Four aluminium blocks stand in the well of a dry bath heater, 0.4 mm apart and flush with the case, so fingers cannot get hold of their sides. We need a hand tool that lifts one cold block at a time out for washing and lowers it back.

- Each block has a thermometer hole, 9.5 mm off the block's middle. With the thermometer out, the tool may use it. Its mouth is tapped M8 × 0.75, 12 mm deep; below that it is 7.3 mm across.
- A block with 20 full tubes weighs up to 9 N.
- The block may be lifted with its tubes in. The four nearest have 13 mm rims, centred 13.4 mm from the hole's axis and standing 2 to 4 mm above the block.
- The tool gets wet, and is wiped with 70% ethanol.
- One goes with each heater: 1,500 a year.

The tapped hole gives a firm hold on the block from above, so the tool is a plain screw with a long handle. It is turned from 12 mm bright bar in stainless 303, which cuts freely and needs no plating against water.

- **Grip:** 12 mm across, the bar's own size, and knurled. The tube rims leave 13.4 − 6.5 = 6.9 mm round the axis, so a 6 mm radius clears them by 0.9 mm. Its 60 mm length lets the hand hold the block level although it hangs off centre.
- **Tip:** 10 mm long in a 12 mm thread, so the grip's shoulder meets the block's top before the tip runs out of thread.
- **Neck:** 6.8 mm across and 2 mm long, below the thread's root, so the threading tool runs out clear of the shoulder. If the neck took the whole off-centre load, it would see 32 × 9 × 9.5 / (π × 6.8³) = 2.8 MPa in bending.
- **Ends:** 0.6 mm chamfers start the thread and take the edge off the handle.

CAD program (OpenSCAD, mm):

```openscad
// Block lifter. Screws into a block's thermometer well; its grip is knurled.

$fn = 96;

LIFTER_D = 8;
LIFTER_L = 70;
LIFTER_TIP = 10;
LIFTER_NECK = [6.8, 2];  // diameter, length
GRIP_D = 12;
GRIP_EDGE = 0.6;

module lifter() {
    rotate_extrude()
        polygon([
            [0, 0],
            [LIFTER_D / 2 - GRIP_EDGE, 0],
            [LIFTER_D / 2, GRIP_EDGE],
            [LIFTER_D / 2, LIFTER_TIP - LIFTER_NECK[1]],
            [LIFTER_NECK[0] / 2, LIFTER_TIP - LIFTER_NECK[1]],
            [LIFTER_NECK[0] / 2, LIFTER_TIP],
            [GRIP_D / 2, LIFTER_TIP],
            [GRIP_D / 2, LIFTER_L - GRIP_EDGE],
            [GRIP_D / 2 - GRIP_EDGE, LIFTER_L],
            [0, LIFTER_L]
        ]);
}

lifter();
```
